Please shape the front fairing of a parcel drone. Axes: x from the middle, y to the rear, z from the floor.

It meets the top cover's front edge, which runs from (y -373, z 381) in the middle through (-321, 320) at x = ±180 to (-273, 241) at x = ±382. Its own edge goes just inside, so that rain runs off over the joint. Inside are a 25 mm cross tube at y -250, z 222, and an electronics tray with its front edge at y -274, z 268 to 290, out to x = ±219. Behind it a carton swings forward to y -185 at z 158.

A camera looks out at (0, -250, 190), 30° downward, through 15 mm. An aerial with a 6.4 mm thread stands near (-146, -258, 197). Brackets inside need one screw a side near (±185, -306, 306).

Sun, rain and 10 m/s of air. 50 a year, with little money for tools.

A shell 764 mm wide at 50 a year, with little tooling money, rules out injection moulding. I vacuum-form it in ASA, which stands sun and rain, at a wall of 1.2 mm.

Forming decides the shape. The whole skin must leave one mould in one direction, so I draw it forward and 24° down. Seen that way, none of its sections turns back on itself, even at the waist in front of the tray.

The upper edge follows the cover's edge about 3.6 mm inside it. From there the skin passes in front of the tray and the cross tube and runs back beneath them. The lower edge ends at y = -198 in the middle, about 13 mm ahead of the swinging carton.

After forming, the shell is trimmed and drilled: 15 mm for the camera along its line of sight, and 6.8 for the aerial and 3.4 for each of the two screws, square to the skin.

CAD program (build123d, mm):

```python
"""Nose, drawn in its forming plane: x and the origin are the brief's, but z points forward and 24 degrees down, and y up and 24 degrees forward."""

import functools
import math
from build123d import *

M3_CLEAR = 3.4
CAMERA_AT = (0, -250, 190)
CAMERA_DIP = 30
CAMERA_HOLE = 15
CAMERA_BACK = 5
BLADE_AERIAL_AT = (-146, -258, 197)
SMA_HOLE = 6.8
SHELL_WALL = 1.2
NOSE_SCREW_AT = (185, -306, 306)
COVER_ROWS = {  # the top cover: y and z at each x, from its front edge backward
    0: ((-373, 381), (-363, 394), (-338, 403), (-285, 406), (-200, 401), (-110, 392), (-30, 383), (55, 371), (150, 347), (215, 316), (290, 272), (360, 228), (420, 188)),
    40: ((-368, 375), (-358, 388), (-333, 398), (-282, 402), (-200, 398), (-110, 390), (-30, 382), (55, 370), (150, 346), (215, 315), (290, 271), (358, 228), (417, 190)),
    100: ((-349, 355), (-339, 368), (-315, 378), (-270, 383), (-200, 384), (-110, 381), (-30, 375), (55, 366), (150, 343), (215, 312), (290, 268), (352, 230), (405, 197)),
    180: ((-321, 320), (-312, 332), (-292, 343), (-255, 351), (-195, 360), (-112, 366), (-30, 363), (55, 357), (150, 340), (215, 307), (288, 263), (340, 232), (380, 208)),
    240: ((-302, 291), (-294, 302), (-277, 311), (-245, 317), (-190, 322), (-110, 330), (-25, 340), (60, 341), (155, 333), (218, 298), (280, 260), (324, 237), (357, 218)),
    300: ((-287, 265), (-279, 274), (-264, 281), (-235, 285), (-185, 289), (-105, 300), (-20, 331), (60, 337), (155, 327), (218, 287), (272, 256), (308, 243), (335, 228)),
    320: ((-283, 258), (-276, 266), (-262, 272), (-232, 276), (-183, 279), (-105, 288), (-20, 319), (60, 328), (153, 315), (216, 276), (270, 253), (304, 243), (328, 231)),
    350: ((-278, 249), (-271, 255), (-258, 259), (-228, 261), (-180, 263), (-105, 268), (-20, 285), (60, 290), (150, 282), (212, 260), (266, 248), (299, 243), (321, 235)),
    366: ((-275, 245), (-269, 249), (-256, 252), (-226, 253), (-180, 254), (-105, 256), (-20, 264), (60, 267), (150, 263), (212, 251), (264, 246), (296, 243), (317, 238)),
    382: ((-273, 241), (-267, 244), (-254, 245), (-224, 245), (-180, 245), (-105, 245), (-20, 245), (60, 245), (150, 245), (212, 245), (262, 244), (294, 243), (314, 240))}
NOSE_ROWS = {
    0: ((-370, 379), (-356, 350), (-339, 319), (-316, 279), (-307, 265), (-298, 252), (-282, 229), (-262, 204), (-232, 173), (-198, 151)),
    40: ((-365, 373), (-352, 345), (-335, 315), (-312, 279), (-306, 265), (-300, 251), (-284, 229), (-262, 204), (-232, 174), (-199, 152)),
    100: ((-346, 353), (-333, 327), (-318, 302), (-301, 274), (-303, 261), (-306, 247), (-290, 226), (-264, 203), (-235, 179), (-205, 162)),
    180: ((-318, 318), (-308, 301), (-298, 285), (-290, 269), (-298, 255), (-306, 241), (-295, 222), (-271, 206), (-246, 195), (-221, 188)),
    240: ((-299, 289), (-293, 282), (-288, 274), (-285, 264), (-293, 251), (-300, 236), (-292, 218), (-272, 206), (-252, 200), (-232, 197)),
    300: ((-284, 263), (-284, 259), (-284, 255), (-286, 250), (-290, 242), (-292, 230), (-286, 216), (-272, 206), (-256, 200), (-240, 197)),
    350: ((-275, 247), (-276, 244), (-277, 241), (-279, 237), (-281, 232), (-282, 224), (-278, 213), (-269, 205), (-258, 200), (-246, 197)),
    382: ((-270, 239), (-271, 237), (-272, 235), (-273, 232), (-274, 228), (-275, 221), (-272, 212), (-266, 205), (-258, 201), (-249, 198))}
TAIL_ROWS = {  # from the rear seam down to the lip
    0: ((417, 186), (395, 160), (360, 128), (315, 98), (262, 75), (205, 62)),
    40: ((414, 188), (393, 163), (359, 132), (315, 103), (262, 81), (205, 68)),
    100: ((402, 195), (383, 175), (353, 151), (313, 128), (262, 111), (208, 102)),
    180: ((377, 206), (363, 195), (342, 185), (310, 177), (268, 173), (222, 172)),
    240: ((354, 216), (346, 207), (333, 199), (309, 194), (279, 192), (247, 192)),
    300: ((332, 226), (329, 216), (321, 206), (305, 199), (285, 197), (262, 197)),
    382: ((312, 237), (313, 228), (311, 215), (303, 204), (290, 200), (272, 200))}
SHELLS = {"cover": (COVER_ROWS, -8), "nose": (NOSE_ROWS, 114), "tail": (TAIL_ROWS, -130)}  # rows, and the tilt of the forming plane about x
SIDES = (-1, 1)
X, Y, Z = Vector(1, 0, 0), Vector(0, 1, 0), Vector(0, 0, 1)


def facing(point, way, toward=None):
    """A place at the point whose z is the way given, and whose x is toward."""
    return Plane(origin=point, z_dir=way, x_dir=toward).location


def shell_plane(name):
    return Plane.XY.rotated((SHELLS[name][1], 0, 0))


def faired(knots, values, spots):
    """Values at the spots, on a smooth curve through the knots that never overshoots them."""
    steps = [b - a for a, b in zip(knots, knots[1:])]
    rates = [(b - a) / h for a, b, h in zip(values, values[1:], steps)]
    slopes = [rates[0], *(2 * p * q / (p + q) if p * q > 0 else 0 for p, q in zip(rates, rates[1:])), rates[-1]]
    out = []
    for s in spots:
        k = max(i for i in range(len(steps)) if knots[i] <= s or i == 0)
        t, h = (s - knots[k]) / steps[k], steps[k]
        out.append((1 + 2 * t) * (1 - t) ** 2 * values[k] + t * (1 - t) ** 2 * h * slopes[k] + t * t * (3 - 2 * t) * values[k + 1] + t * t * (t - 1) * h * slopes[k + 1])
    return out


SKIN_STATIONS, SKIN_POINTS = 65, 37
SKIN_SPOTS = [t - math.sin(2 * math.pi * t) / 8 for t in (j / (SKIN_POINTS - 1) for j in range(SKIN_POINTS))]  # closer toward the rims


@functools.cache
def skin_net(name, depth=0):
    """A shell's sections at even steps across x, depth under its outer face, in the coordinates of its forming plane."""
    if depth:
        net, near = skin_net(name), lambda items, k: (items[max(k - 1, 0)], items[min(k + 1, len(items) - 1)])
        normal = lambda i, j: (near(net, i)[1][j] - near(net, i)[0][j]).cross(near(net[i], j)[1] - near(net[i], j)[0]).normalized()
        return [[p - Z * depth / abs(normal(i, j).Z) for j, p in enumerate(row)] for i, row in enumerate(net)]
    rows, plane = SHELLS[name][0], shell_plane(name)
    knots = sorted({side * x for x in rows for side in SIDES})
    xs = [knots[0] + (knots[-1] - knots[0]) * i / (SKIN_STATIONS - 1) for i in range(SKIN_STATIONS)]
    lines = [[faired(knots, [rows[abs(x)][j][k] for x in knots], xs) for k in (0, 1)] for j in range(len(rows[0]))]
    curves = [Edge.make_spline([plane.to_local_coords(Vector(x, y[i], z[i])) for y, z in lines]) for i, x in enumerate(xs)]
    return [[curve.position_at(s) for s in SKIN_SPOTS] for curve in curves]


def between(outer, inner):
    """The sections that two nets enclose."""
    return [Face(Wire([Edge.make_spline(a, parameters=SKIN_SPOTS), Edge.make_line(a[-1], b[-1]), Edge.make_spline(b, parameters=SKIN_SPOTS), Edge.make_line(b[0], a[0])])) for a, b in zip(outer, inner)]


def run_on(net, count=3):
    """The net with more sections straight on at both ends, so that the loft is fair up to the trim lines."""
    more = lambda last, before: [[p + (p - q) * k for p, q in zip(last, before)] for k in range(1, count + 1)]
    return more(net[0], net[1])[::-1] + net + more(net[-1], net[-2])


@functools.cache
def skin(name):
    half = max(SHELLS[name][0])
    with BuildPart() as shell:
        loft(between(run_on(skin_net(name)), run_on(skin_net(name, SHELL_WALL))))
        split(bisect_by=Plane.YZ.offset(half), keep=Keep.BOTTOM)
        split(bisect_by=Plane.YZ.offset(-half))
    return shell.part


CAMERA_WAY = Vector(0, -math.cos(math.radians(CAMERA_DIP)), -math.sin(math.radians(CAMERA_DIP)))
CAMERA_PLACE = facing(Vector(CAMERA_AT) - CAMERA_WAY * CAMERA_BACK, CAMERA_WAY, X)


@functools.cache
def on_nose(near):
    """The place on the nose's outer face that lies over a point."""
    plane = shell_plane("nose")
    hits = skin("nose").find_intersection_points(Axis(plane.to_local_coords(Vector(near)) + Z * 30, -Z))
    point, normal = max(hits, key=lambda hit: hit[0].Z)
    return plane.location * facing(point, normal, normal.cross(Y if normal.cross(Y).X > 0 else -Y))


def aerial_seat():
    return on_nose(BLADE_AERIAL_AT)


def nose_screw_seats():
    return [on_nose((side * NOSE_SCREW_AT[0], *NOSE_SCREW_AT[1:])) for side in SIDES]


def nose_holes():
    return [(CAMERA_PLACE, CAMERA_HOLE), (aerial_seat(), SMA_HOLE), *[(seat, M3_CLEAR) for seat in nose_screw_seats()]]


back = shell_plane("nose").location.inverse()
with BuildPart() as nose:
    add(skin("nose"))
    for place, diameter in nose_holes():
        with Locations(back * place):
            Cylinder(diameter / 2, 30, mode=Mode.SUBTRACT)

result = nose.part
```
